This gear drives a tube in a robot's forearm and also houses the rear bearing of a shaft inside that tube, holding it endwise. From the motor wall, the pinion's teeth lie at 28 to 42 mm (40 teeth, module 1.5, 20°, 69 mm centres, reduction 1.3), the 12 × 28 × 8 bearing at 32 to 40, and the 25.01 mm tube starts at 41 with a 3 × 3 × 10 key centred at 50, rising 1.2 mm. A gear behind ends at 26, though its 16 mm hub runs on to the bearing at 32, one ahead starts at 44 on a hollow shaft of 37.5 mm bore, and a loose spacer ring must be met at 58; peak torque is 11 N m, reversing, in grease, and 2,000 are needed yearly.

Two jobs share one axis here, so I put the bearing inside the toothed disc and let a hub reach the tube. The pair needs 52 teeth, 81 mm across, and the 12 mm face from 29 to 41 mm lies within the pinion's and 3 mm short of the next gear.

A 28 mm bore takes the bearing against a shoulder at 40 mm. A groove of 28.8 mm behind it holds a 1.2 mm snap ring, so the shaft is located both ways.

The hub is 35 mm across, which leaves 1.25 mm to the hollow shaft around it. It runs to 58 mm to meet the spacer. The key carries at most 11/0.0125 = 880 N, and 3.6 mm of hub remain over the keyway; a light press fit on the tube helps. The keyway's corners lie 0.02 mm inside the bearing's bore, so its broach just leaves that seat untouched. Its depth of 1.4 mm must therefore be held to +0/-0.1 mm, which still leaves 0.1 mm over the key; the usual +0.1 mm would cut into the seat. Hobbed 16MnCr5 is case-hardened for the teeth, then ground in the bore and on the flanks.

The model, in FreeCAD:

```python
"""J5 gear.

It is drawn along z with the motor wall at z = 100, so take 100 off each z to get the brief's measures.
The J6 shaft is the one inside the tube.
"""

from math import acos, cos, degrees, pi, radians, sin, tan
import FreeCAD as App
import Part
from FreeCAD import Vector

O = Vector(0, 0, 0)
Y = Vector(0, 1, 0)
Z = Vector(0, 0, 1)

MODULE = 1.5
TEETH = 52
BACKLASH = 0.02  # off each spur tooth, in modules; the flanks are ground after hardening
PRESS = 0.012
KEY_RISE = 1.2  # above the shaft, DIN 6885
KEY_ROOF = 0.2
KEY = 3
EDGE = 0.5
BEARING_6001 = (12, 28, 8)  # clearance C3; sealed
SHAFT_COLLAR_X = 140
SHAFT_BEARING_X, SHAFT_CIRCLIP = SHAFT_COLLAR_X - BEARING_6001[2], (25.3, 28.8, 1.2)  # snap ring SB 28, behind the J6 shaft's bearing


def polar(radius, angle):
    return Vector(radius * cos(radians(angle)), radius * sin(radians(angle)), 0)


def half_tooth(module, teeth, radius, play):
    """Half the angle that an involute tooth of 20 degrees spans at a radius."""
    base = module * teeth / 2 * cos(radians(20))
    roll = acos(min(base / radius, 1))
    return degrees((pi / 2 - play / module) / teeth + tan(radians(20)) - radians(20) - tan(roll) + roll)


def tangent_arc(start, end, tangent):
    """The arc from start to end that leaves start along a unit tangent."""
    chord = end - start
    middle = tangent + chord / chord.Length
    return Part.Arc(start, start + middle * (chord.Length / middle.Length ** 2), end).toShape()


def toothed(m, n, play):
    """The outline of n teeth of module m."""
    root, tip = m * (n / 2 - 1.25), m * (n / 2 + 1)
    radii = [root + 0.3 * m + (tip - root - 0.3 * m) * k / 5 for k in range(6)]
    flank = [polar(r, -half_tooth(m, n, r, play)) for r in radii]
    foot = half_tooth(m, n, radii[0], play) + degrees(0.25 * m / root)

    curve = Part.BSplineCurve()
    curve.interpolate(flank)
    side = curve.toShape()
    fillet = tangent_arc(flank[0], polar(root, -foot), side.tangentAt(side.FirstParameter) * -1)
    tooth = [
        fillet,
        side,
        Part.Arc(flank[-1], Vector(tip, 0, 0), Vector(flank[-1].x, -flank[-1].y, 0)).toShape(),
        side.mirror(O, Y),
        fillet.mirror(O, Y),
        Part.Arc(polar(root, foot), polar(root, 180 / n), polar(root, 360 / n - foot)).toShape(),
    ]
    return Part.Face(Part.Wire([edge.rotated(O, Z, 360 * k / n) for k in range(n) for edge in tooth]))


start, face_end, end = 129, 141, 158
tip = MODULE * (TEETH / 2 + 1)
hub = 35 / 2
seat = (BEARING_6001[1] - PRESS) / 2  # its bore holds the J6 shaft's bearing
bore = (25 - PRESS) / 2
groove = SHAFT_CIRCLIP[1] / 2
groove_start = SHAFT_BEARING_X - SHAFT_CIRCLIP[2] - 0.1

# The blank as (radius, z); its rim stands proud of the teeth, so that only its chamfers cut them
points = [
    (tip - EDGE, start),
    (tip + EDGE, start + 2 * EDGE),
    (tip + EDGE, face_end - 2 * EDGE),
    (tip - EDGE, face_end),
    (hub, face_end),
    (hub, end - EDGE),
    (hub - EDGE, end),
    (bore + EDGE, end),
    (bore, end - EDGE),
    (bore, SHAFT_COLLAR_X + EDGE),
    (bore + EDGE, SHAFT_COLLAR_X),
    (seat, SHAFT_COLLAR_X),
    (seat, SHAFT_BEARING_X),
    (groove, SHAFT_BEARING_X),
    (groove, groove_start),
    (seat, groove_start),
    (seat, start + EDGE),
    (seat + EDGE, start),
]
profile = Part.Face(Part.makePolygon([Vector(r, 0, z) for r, z in points + points[:1]]))

# Turned from the middle of a tooth gap, which keeps the seam off the teeth and inside the keyway
blank = profile.rotated(O, Z, 180 / TEETH).revolve(O, Z, 360)

teeth = toothed(MODULE, TEETH, BACKLASH * MODULE)
teeth.translate(Vector(0, 0, start - 1))
gear = blank.common(teeth.extrude(Vector(0, 0, end - start + 2)))

keyway_top = bore + KEY_RISE + KEY_ROOF
keyway = Part.makeBox(keyway_top, KEY, end - start, Vector(0, -KEY / 2, start))

result = gear.cut(keyway)
Part.show(result)
```
